When power fails, someone moves a valve with this wheel, about 19 turns in rain or frost and often in gloves. Distances are from the end face of the plug through which its spindle comes: the spindle is 9.92 mm thick, ends at 26 mm and has a 3 mm cross hole at 11 mm for a spring pin 20 mm long, and the housing's flange beside it stands out to 3.5 mm, so fingers need room behind the rim. Turning takes 2.8 Nm and should need well under 100 N at the rim, though a strong hand may pull with 150 N; the yearly need is 3,000.

A radius of 60 mm brings the effort to 2.8/0.06 = 47 N, half of what is allowed.

At 3,000 a year a pressure die pays. A380 fills thin sections, so the walls are kept under 7 mm: a web of about 4 mm cut into three spokes, and a rim hollowed from the front instead of solid. Black powder coat protects it.

The wheel is dished. Its hub starts 5 mm from the plug, but the rim only at 29 mm, which leaves 25.5 mm behind it for fingers. Gloves need that: a gloved finger is about 25 mm thick. A dish 8 mm shallower would leave 17.5 mm, 7.5 mm too little, and the finger could jam against the flange as the hand goes round. The web slopes out to the rim, so that the hub stays as short as the spindle. The price is 8 mm of overall length: the valve measures 300 mm from motor can to handwheel, and its data sheet has to give that.

The back of the rim is rounded for the grip. Its inner edge, 108 mm across, lies just where the fingers pull and has a radius of 3.2 mm, and web and rim meet in a hollow of 2.4 mm radius. Arcs bent the other way would leave an unrounded corner of about 103° at the edge and a sharp notch in place of the hollow.

The bore is reamed to 10 mm after casting. The pin's hole crosses the hub 6 mm from its inner end, below web and rim, so drill and pin go straight in from the side. The hub is 21.6 mm thick there and hides the 20 mm pin. At 150 N the pin carries 9 Nm, or 0.9 kN on each side of the spindle.

The part in build123d (millimetres):

```python
"""Handwheel. z = 0 is the hub's inner end, 5 mm from the plug's end face; z points away from the plug."""

from math import radians, tan
from build123d import *

DRAFT = 1.5
WHEEL_R = 60
WHEEL_HUB = 22
WHEEL_BORE, WHEEL_PIN, WHEEL_PIN_D = 10, 6, 3


def turned(profile, plane=Plane.XY, mode=Mode.ADD):
    """Revolves (r, z) points about the plane's z. A third number is the radius of the arc to that point, + clockwise."""
    with BuildSketch(Plane.XZ) as section:
        with BuildLine():
            for a, b in zip(profile, [*profile[1:], profile[0][:2]]):
                RadiusArc(a[:2], b[:2], b[2]) if len(b) > 2 else Line(a[:2], b)
        make_face()
    add(plane.location * Solid.revolve(section.sketch.face(), 360, Axis.Z), mode=mode)


def rod(d, start, end):
    return [(0, start), (d / 2, start), (d / 2, end), (0, end)]


def drafted(d, start, end):
    """The radius that draft leaves at the end of a pin."""
    return d / 2 - abs(end - start) * tan(radians(DRAFT))


def pin(d, start, end):
    """A core pin or boss, d across at its start, with draft."""
    return [(0, start), (d / 2, start), (drafted(d, start, end), end), (0, end)]


WHEEL_PARTING = 31
WHEEL_TOP = [(56.5, 38), (56, 30), (53.5, 30), (53, 32.5), (48, 32.5), (11, WHEEL_HUB), (0, WHEEL_HUB)]


def handwheel_casting():
    with BuildPart() as part:
        turned([(0, 0), (10.5, 0), (11.3, 16), (13.5, 18.8, 3), (48, 28.3), (51, 26.5, 2.4), (54, 24, -3.2), (56, 24), (WHEEL_R - 0.2, 28, -4.2),
                (WHEEL_R, WHEEL_PARTING), (WHEEL_R - 0.2, 36), (57.5, 38, -2.4), *WHEEL_TOP])  # the rim starts at 24, to leave room for gloved fingers
        with BuildSketch(Plane.XY.offset(15)) as gaps:  # three spokes
            Circle(45)
            Circle(17, mode=Mode.SUBTRACT)
            with PolarLocations(30, 3):
                Rectangle(60, 17, mode=Mode.SUBTRACT)
            fillet(gaps.vertices(), 7)
        extrude(amount=19, taper=3, mode=Mode.SUBTRACT)
        turned(pin(WHEEL_BORE - 0.6, 0, WHEEL_HUB), mode=Mode.SUBTRACT)
    return part.part


with BuildPart() as part:
    add(handwheel_casting())
    turned(rod(WHEEL_BORE, 0, WHEEL_HUB), mode=Mode.SUBTRACT)
    turned(rod(WHEEL_PIN_D, -13, 13), Plane.YZ.shift_origin((0, 0, WHEEL_PIN)), Mode.SUBTRACT)

result = part.part
```
